This piece joins a ported cap body to a waste canister and carries the loose ring that clamps it down. Heights are from the canister's rim, z = 0.

- Rim: flat, 43 to 49.5 mm across, slightly uneven; neck bore 43 mm.
- Clamping ring: shoulder at z 5, top at z 8, hole 44.4 mm, thread crests 50.2 mm. It turns freely with 0.2 to 0.6 mm of play, pushes down with 480 N, and is fitted from above.
- Body: shoulder 35.8 mm across at z 8.7, its underside rising 22° outside that. Spigot M30 x 3.5 down to z −13.3; its top 4 mm is a plain band of 30.6 mm, to be a tight fit.
- The body is tightened to 3 N m while a 27 mm hexagon key holds this piece from below.
- Neck seal: FKM O-ring, 44 x 2.5 mm, kept from the solvent.
- Methanol, acetonitrile and dilute acids drip through for years.
- 5,000 a year.

Solvent wets this piece and a ring slides on it, so it is PTFE, turned from rod. A 49.5 mm flange covers the rim and passes the ring's thread crests.

PTFE alone would creep and leak. The flange's underside is therefore a 0.5 mm lip with the O-ring behind it in a 2.1 mm groove, squeezed 16% with the lip flat. The ring's 480 N reaches the rim only through the O-ring, 3.3 N on each mm of its 146 mm, and presses a cord of 70 Shore on to about 30%, the upper end of what a static seal takes. A 0.8 mm slit runs inward from the groove to 36 mm diameter, which frees the lip to follow the rim.

Above the flange, a 44 mm journal guides the ring. A 45.2 mm bead keeps it on with 0.4 mm of play. The bead must give 0.8 mm to pass the hole, so a groove behind it leaves a rim only 1 mm thick.

Inside, a flat seat takes the body's shoulder, and a 30.5 mm bore grips its band by 0.1 mm. The thread ends at an 8 mm deep hexagon socket, 27.5 mm across flats, milled for the key with a 2 mm cutter. A sharp 27 mm hexagon needs 31.18 mm across corners, and the socket's 1 mm corner radii leave 31.44 mm. Radii of 3 mm would leave 30.83 mm, and the key would bind; flats of 27.3 mm would give its corners only 0.04 mm of play, too little for milled PTFE. The 36 mm skirt hangs 21.8 mm into the neck, so drips fall clear of the seal.

The part in build123d (millimetres):

```python
"""Neck insert; z = 0 at its drip edge, 21.8 below the canister's rim."""

from build123d import *

M30_D, M30_PITCH = 30, 3.5  # thread for the body's M30 spigot
M30_CORE = M30_D - M30_PITCH
EDGE = 0.5  # broken edges of turned pieces
RING_H = 21.3
RING_TOP = 3
DRIP_D = 36
KEY_AF, KEY_ROUND, KEY_H = 27.5, 1, 8  # socket for the 27 mm hexagon key that holds the insert while the body is tightened; clears its sharp corners
FLANGE_D, FLANGE_Z, FLANGE_H = 49.5, 21.8, 5  # covers the rim of an S55 neck
LIP_T, LIP_ROOT_D, SLIT_W = 0.5, DRIP_D, 0.8  # the slit frees a long lip, which shields the O-ring and follows the rim
SEAL_BORE = 44
GROOVE_W = 2.1
JOURNAL_D, RING_PLAY = 44, 0.4
BEAD_D, BEAD_H, BEAD_LAND = 45.2, 1.3, 0.5  # snaps through the ring
SEAT_D, SEAT_Z = 37, 30.5  # takes the body's shoulder
BAND_BORE, BAND_BORE_L = 30.5, 8  # takes the body's sealing band and the run-out of its thread
RIM_BORE = 42  # a groove round the seat leaves the bead on a thin rim that gives
RING_Z = FLANGE_Z + FLANGE_H + RING_TOP - RING_H
BEAD_Z = RING_Z + RING_H + RING_PLAY

top, flange_top = BEAD_Z + BEAD_H, FLANGE_Z + FLANGE_H
with BuildPart() as piece:
    with BuildSketch(Plane.XZ):
        Polygon((M30_CORE / 2, 0), (DRIP_D / 2 - EDGE, 0), (DRIP_D / 2, EDGE), (DRIP_D / 2, FLANGE_Z),
                (FLANGE_D / 2, FLANGE_Z), (FLANGE_D / 2, flange_top), (JOURNAL_D / 2, flange_top),
                (JOURNAL_D / 2, BEAD_Z), (BEAD_D / 2, BEAD_Z), (BEAD_D / 2, BEAD_Z + BEAD_LAND), (JOURNAL_D / 2, top),  # bead
                (RIM_BORE / 2, top), (RIM_BORE / 2, flange_top), (SEAT_D / 2, flange_top), (SEAT_D / 2, SEAT_Z),
                (BAND_BORE / 2 + EDGE / 2, SEAT_Z), (BAND_BORE / 2, SEAT_Z - EDGE), (BAND_BORE / 2, SEAT_Z - BAND_BORE_L),  # bore for the band
                (M30_D / 2, SEAT_Z - BAND_BORE_L), (M30_D / 2, KEY_H), (M30_CORE / 2, KEY_H), align=None)  # thread for the spigot
        for root_d, width in ((SEAL_BORE, GROOVE_W), (LIP_ROOT_D, SLIT_W)):  # O-ring groove and slit
            with Locations((root_d / 2, FLANGE_Z + LIP_T)):
                Rectangle((FLANGE_D - root_d) / 2, width, align=Align.MIN, mode=Mode.SUBTRACT)
    revolve(axis=Axis.Z)
    with BuildSketch() as socket:
        RegularPolygon(KEY_AF / 2, 6, major_radius=False)
        fillet(socket.vertices(), KEY_ROUND)
    extrude(amount=KEY_H, mode=Mode.SUBTRACT)

result = piece.part
```
